A navigation laser stands 2.2 m up on a driverless truck and needs a roof against dust and drips. It must keep its view almost all round; the rear matters least.

Datum is the top of the steel lid below, 156 mm wide and 190 mm deep, and that lid's centre. The laser is 88 mm across and 54 mm high and stands 25 mm ahead of the centre. It looks out between 14 and 46 mm above the lid. It is slid in from the front, after your part is in place.

Nobody reaches up there, so the part carries only its own weight, with shocks of 3 g as the truck crosses floor joints. One per truck, 300 a year.

Any support blocks some of the view, so there is one, at the rear. Roof and support are a single piece of 2 mm DC01: a plate 116 x 150 mm with one leg folded down, welded to the lid.

The plate's underside is 56 mm up, 2 mm over the laser, and covers it on all sides. The front stays open for sliding the laser in.

The leg is 76 mm wide and stands about 103 mm behind the laser's axis, where it would hide 40°. A window 52 mm wide, from 10 to 46 mm high, opens the whole viewing band and leaves two 12 mm posts, which hide about 6° each.

The posts still carry the roof. It weighs about 0.27 kg: 2.7 N x 75 mm / 16 mm³ = 13 MPa, and 38 MPa at 3 g. They would not stand a person's weight.

The model, in build123d:

```python
"""Lidar cap."""

from build123d import *

SHEET, SHEET_R = 2, 2
CAP_W, CAP_Y, CAP_H, CAP_LEG = 116, (-70, 80), 58, 76
REAR = (0, 1, 0)


def patch(x0, x1, y0, y1, r=0):
    """A rectangle between given edges."""
    with BuildSketch() as sketch:
        with Locations(((x0 + x1) / 2, (y0 + y1) / 2)):
            RectangleRounded(abs(x1 - x0), abs(y1 - y0), r) if r else Rectangle(abs(x1 - x0), abs(y1 - y0))
    return sketch.sketch


def outline(points, r=0):
    with BuildSketch() as sketch:
        with BuildLine():
            FilletPolyline(*points, radius=r, close=True) if r else Polyline(*points, close=True)
        make_face()
    return sketch.sketch


def bent(points, t, r):
    """Section of a sheet that lies to the left of points, bent at the inside radius r."""
    path = [Vector(p) for p in points]
    ways = [(b - a).normalized() for a, b in zip(path, path[1:])]
    lefts = [Vector(-w.Y, w.X) for w in ways]
    other = [p + (a + b) * t / (1 + a.dot(b)) for p, a, b in zip(path, lefts[:1] + lefts, lefts + lefts[-1:])]
    with BuildSketch() as sketch:
        add(outline(path + other[::-1]))
        for k, (a, b) in enumerate(zip(ways, ways[1:]), 1):
            outside, inside = (path[k], other[k]) if a.cross(b).Z > 0 else (other[k], path[k])
            fillet(sketch.vertices().sort_by_distance(inside)[0], r)
            fillet(sketch.vertices().sort_by_distance(outside)[0], r + t)
    return sketch.sketch


front, back = CAP_Y
with BuildPart() as cap:
    with BuildSketch(Plane.XY.offset(CAP_H)):
        add(patch(-CAP_W / 2, CAP_W / 2, front, back, 12))
        add(patch(-CAP_LEG / 2 - SHEET, CAP_LEG / 2 + SHEET, back - 8, back), mode=Mode.SUBTRACT)
    extrude(amount=-SHEET)
    extrude(Plane.YZ * bent([(back, 0), (back, CAP_H), (back - 10, CAP_H)], SHEET, SHEET_R), amount=CAP_LEG / 2, both=True)
    extrude(Plane.XZ * patch(12 - CAP_LEG / 2, CAP_LEG / 2 - 12, 10, CAP_H - 12, 5), amount=back, dir=REAR, mode=Mode.SUBTRACT)

result = cap.part
```
